- Cover for a robot's controller board, which lies under a deck full of holes. Screws and swarf fall through, and a short could start a motor.
- Datum: board's centre, on its top face; y forward. The board is 130 x 110 mm.
- Four M3 threaded posts at x ±60, y ±45, tops at z 25.
- Tallest component: a fuse, z 21.6.
- Rear edge: sockets up to z 8.3. Their plugs stand out 7 mm and are drawn rearward with the lid on.
- Front: an upright panel 2.5 mm thick, 0.5 mm ahead of the board, top at z 24.4.
- To the sides, switch parts begin at x ±72. Two leads, 2 mm thick, cross each side edge of the board at y 1 and -3.8, up to z 11.
- Deck underside at z 35.4.
- Carries no load. 500 a year.

Falling screws come from above and bounce, so the lid overhangs the board by 5 mm all round. At 140 mm wide it stays 2 mm inside the switch parts. In front, the overhang passes over the panel's top edge with 0.6 mm to spare and closes that gap.

The rear must stay open low down, because the plugs come out there. I fold one skirt down, 16 mm high over all. Its edge ends 10.5 mm above the board, 2.2 mm over the tallest socket, so plugs slide out beneath it.

Without skirts, the left and right sides would be open over the full 25 mm, and a screw that bounces in there can short the board. So each side has a skirt too, 28 mm high over all, so that its edge ends 1.5 mm below the board's top face. It runs from the rear skirt to y 54, just short of the panel, with two slots for the leads, 3 mm wide and open at the bottom, at y 1 and -3.8 and up to z 13. One notch for both would let a screw in right at their solder pads. The tongue between the slots is 1.8 mm wide, still more than the sheet's thickness. Where a bend ends, the sheet is notched so that it doesn't tear; these notches lie outside the board's edges and leave gaps of 2.8 mm at most.

With no load to carry, 1.5 mm 5052 is enough, laser-cut, deburred so that the slots don't chafe the leads, and folded three times. The flat top rests straight on the four posts, 3.4 mm above the fuse, through 3.4 mm holes. Above it about 9 mm remain below the deck, which takes the screw heads. The outer corners are rounded by 3 mm.

The model, in CadQuery:

```python
"""Controller lid. Lies upside down on z = 0. It overhangs the board all round and the panel in front; its rear skirt, on +Y, hangs over the sockets, and its side skirts reach below the board's top face"""

import cadquery as cq

M3_HOLE = 3.4
LID_T, LID_CORNER = 1.5, 3
BOARD_L = 130
BOARD_W = 110
BOARD_HOLES = [(x, y) for x in (-60, 60) for y in (-45, 45)]
LID_EAVES = 5
LID_SKIRT = 16
SIDE_SKIRT, SIDE_SKIRT_TO = 28, 54  # height over all, and how far it runs toward the panel
BEND_ROOM = 2 * LID_T + 0.5  # from a skirt's outer face to just past its bend
LEAD_YS, LEAD_SLOT_W, LEAD_SLOT_L = (1, -3.8), 3, 14.5  # y as on the board; it runs the other way in the lid, which lies upside down


def fold(plane, rear, front, height, thickness):
    """The section of a sheet that lies on the first axis from rear to front and has both ends folded up, at a radius of its thickness."""
    t = thickness
    return (
        plane.moveTo(rear, height)
        .lineTo(rear, 2 * t)
        .tangentArcPoint((2 * t, -2 * t))
        .lineTo(front - 2 * t, 0)
        .tangentArcPoint((2 * t, 2 * t))
        .lineTo(front, height)
        .lineTo(front - t, height)
        .lineTo(front - t, 2 * t)
        .tangentArcPoint((-t, -t))
        .lineTo(rear + 2 * t, t)
        .tangentArcPoint((-t, t))
        .lineTo(rear + t, height)
        .close()
    )


half = BOARD_W / 2 + LID_EAVES
side = BOARD_L / 2 + LID_EAVES

lid = (
    fold(cq.Workplane("YZ"), -2 * half, half, LID_SKIRT, LID_T)
    .extrude(side, both=True)
    .intersect(cq.Workplane("XY").box(2 * side, 2 * half, 2 * LID_SKIRT))
)

# room for the side skirts, and notches where the bends end
room = (
    cq.Workplane("XY")
    .pushPoints([(s * side, -SIDE_SKIRT_TO - LID_T) for s in (-1, 1)])
    .box(2 * BEND_ROOM, 2 * half, SIDE_SKIRT, centered=(True, False, False))
)
lid = lid.cut(room).edges("(|Y and >Z) or (|Z and <Y)").fillet(LID_CORNER)

# side skirts
side_skirts = fold(
    cq.Workplane("XZ", origin=(0, half - BEND_ROOM, 0)), -side, side, SIDE_SKIRT, LID_T
).extrude(half - BEND_ROOM + SIDE_SKIRT_TO)
lid = lid.union(side_skirts).edges("|X and >Z").fillet(LID_CORNER)

# slots for the leads, through both side skirts
lead_slots = (
    cq.Workplane("XY", origin=(0, 0, SIDE_SKIRT))
    .pushPoints([(0, -y) for y in LEAD_YS])
    .box(3 * side, LEAD_SLOT_W, 2 * LEAD_SLOT_L)
)
board_holes = cq.Workplane("XY").pushPoints(BOARD_HOLES).circle(M3_HOLE / 2).extrude(LID_T)

result = lid.cut(lead_slots).cut(board_holes)
```
